- Roof of a switch case, 1,070 mm long and 260 mm deep. It holds the switch unit, one cover pivot and the cable box.
- Datum: load end (x) and back plane (y).
- End pans, x = 0-250 and 850-1,070, reach back to y = 0. Between them the back stands at y = 50. All are joined to this part for good.
- Switch unit: slides in from the front, its frame plate flat under the roof from x = 540 to 844. Shaft at (744, 146), with a 48 mm hub flange level with the roof. Four M8 screws at x = 574 and 804, y = 101 and 191.
- Cover: M6 pivot at (-14, 248), M5 screw at (830, 248). It weighs 7 kg, shared by two pivots.
- Cable box: inside x = 1.5-243.5, y = 51.5-218.5; M6 screws at x = 28 and 212, y = 39 and 231.
- Two transit clips: M6 at x = 334, y = 101 and 191.
- IP20, indoors. 400 a year.

Everything here is a flat face with edges to weld, so I laser-cut and fold 1.5 mm DC01, and coat it with the welded case.

The switch unit decides the front edge. Its shaft already carries the hub, so the roof has a 68 mm wide notch open to the front, which leaves 10 mm round the 48 mm flange. The frame plate then closes the notch from below. The 12 mm front flange stops at x = 534 and starts again at 854; an unbroken one would bar the 304 mm plate.

Lips 18 mm deep fold down outside the end pans, with six 6 mm holes in the rear ones for plug welds.

The cover hangs on an ear 18 mm wide that is part of the sheet. Half of 70 N, 15.5 mm out, gives 35 x 15.5 / 6.75 = 80 MPa. Swung right back, the cover also pulls at the ear, for its weight hangs 550 mm out from two pivots 500 mm apart: 70 x 550 / 500 = 77 N, 3 mm above the middle of the sheet. That adds 77 x 3 / 6.75 + 77 / 27 = 37 MPa. The 117 MPa in all is still below the 140 MPa or so at which DC01 yields.

The cable opening is 205 x 135 mm with 12 mm corners, inside the box's walls. Box and clip screws get 8 mm holes for M6 weld nuts, since 1.5 mm is too thin to tap.

The roof stays whole over the line end, where bars stay live with the switch off. Through even a 12 mm hole there, a dropped screw or a wire could get in to them.

CAD program (CadQuery, mm):

```python
"""Top wall."""

import math

import cadquery as cq

LENGTH = 1070
DEPTH = 260
T, BEND = 1.5, 3  # sheet, bent at a radius of T; the outside radius
RECESS_X, RECESS_Y = (250, 850), 50
LIP = 18
CORNER = 1.5
NUT_HOLE = {6: 8, 8: 10.5}
BOX_X = (0, 245)
BOX_Y = (50, 220)
BOX_SCREWS = [(x, y) for x in (28, 212) for y in (BOX_Y[0] - 11, BOX_Y[1] + 11)]
CLIP_SCREWS = [(334, 101), (334, 191)]
PLUG_WELDS, PLUG_WELD_Z = (26, 99, 226, 879, 969, 1048), -11
PIVOT = (-14, 248)
AXIS_X = 744
AXIS_Y = 146
FRAME_SCREWS = [(x, y) for x in (-170, 60) for y in (-45, 45)]
COVER_SCREW = (86, PIVOT[1] - AXIS_Y)
NOTCH = 68


def folded(plane, points, lo, hi):
    """Sheet with one square bend, from lo to hi along the plane's normal. The three points follow its outer face."""
    start, corner, end = (cq.Vector(*p) for p in points)
    u, v = start - corner, end - corner

    def at(a, b):
        """The point a along the first leg and b along the second, from the corner."""
        p = corner + u.normalized() * a + v.normalized() * b
        return p.x, p.y

    outside = BEND - BEND * math.sqrt(0.5)
    inside = BEND - T * math.sqrt(0.5)
    return (
        cq.Workplane(plane)
        .workplane(offset=lo)
        .moveTo(*at(u.Length, 0))
        .lineTo(*at(BEND, 0))
        .threePointArc(at(outside, outside), at(0, BEND))
        .lineTo(*at(0, v.Length))
        .lineTo(*at(T, v.Length))
        .lineTo(*at(T, BEND))
        .threePointArc(at(inside, inside), at(BEND, T))
        .lineTo(*at(u.Length, T))
        .close()
        .extrude(hi - lo)
    )


def wall():
    """The roof before the cable way and the last round holes are cut: its outer face is z = 0, and its lips lap over the pans."""
    left, right = RECESS_X
    edge, front, lip_end = RECESS_Y - T, DEPTH - BEND, PIVOT[1] - 16
    ear = front - PIVOT[1]
    piece = (
        cq.Workplane("XY")
        .moveTo(T, T)
        .lineTo(left - T, T)
        .lineTo(left - T, edge - 4)
        .threePointArc((left - T - 2, edge - 2), (left - T, edge))  # bend relief
        .lineTo(right + T, edge)
        .threePointArc((right + T + 2, edge - 2), (right + T, edge - 4))
        .lineTo(right + T, T)
        .lineTo(LENGTH - T, T)
        .lineTo(LENGTH - T, front)
        .lineTo(AXIS_X + NOTCH / 2, front)
        .lineTo(AXIS_X + NOTCH / 2, AXIS_Y)  # the shaft goes in from the front
        .threePointArc((AXIS_X, AXIS_Y - NOTCH / 2), (AXIS_X - NOTCH / 2, AXIS_Y))
        .lineTo(AXIS_X - NOTCH / 2, front)
        .lineTo(PIVOT[0], front)  # ear for the cover
        .threePointArc((PIVOT[0] - ear, PIVOT[1]), (PIVOT[0], PIVOT[1] - ear))
        .lineTo(T, PIVOT[1] - ear)
        .threePointArc((T + 3.5, lip_end + 3.5), (T, lip_end))  # bend relief
        .close()
        .extrude(-T)
        .pushPoints([(AXIS_X + x, AXIS_Y + y) for x, y in FRAME_SCREWS])
        .hole(9)
        .pushPoints([PIVOT])
        .hole(6.2)
        .pushPoints([(AXIS_X + COVER_SCREW[0], PIVOT[1])])
        .hole(5.3)
    )
    for lo, hi in ((T, left - T), (right + T, LENGTH - T)):
        piece = piece.union(folded("YZ", [(5, 0), (-T, 0), (-T, -LIP)], lo + CORNER, hi - CORNER))
    for x, hi in ((-T, lip_end), (right - T, edge - 4)):
        piece = piece.union(folded("ZX", [(-LIP, x), (0, x), (0, x + 5)], T + CORNER, hi))
    for x, hi in ((LENGTH + T, lip_end), (left + T, edge - 4)):
        piece = piece.union(folded("ZX", [(0, x - 5), (0, x), (-LIP, x)], T + CORNER, hi))
    for lo, hi in ((4, AXIS_X - 210), (AXIS_X + 110, LENGTH - 4)):
        piece = piece.union(folded("YZ", [(DEPTH, -12), (DEPTH, 0), (front - 2, 0)], lo, hi))
    plug_welds = (
        cq.Workplane("XZ")
        .pushPoints([(x, PLUG_WELD_Z) for x in PLUG_WELDS])
        .circle(6 / 2)
        .extrude(2, both=True)
    )
    return piece.cut(plug_welds)


cable_way = (
    cq.Workplane("XY", origin=(sum(BOX_X) / 2, sum(BOX_Y) / 2, 0))
    .rect(205, 135)
    .extrude(-T)
    .edges("|Z")
    .fillet(12)
)

result = (
    wall()
    .cut(cable_way)
    .pushPoints(BOX_SCREWS + CLIP_SCREWS)
    .hole(NUT_HOLE[6])
)
```
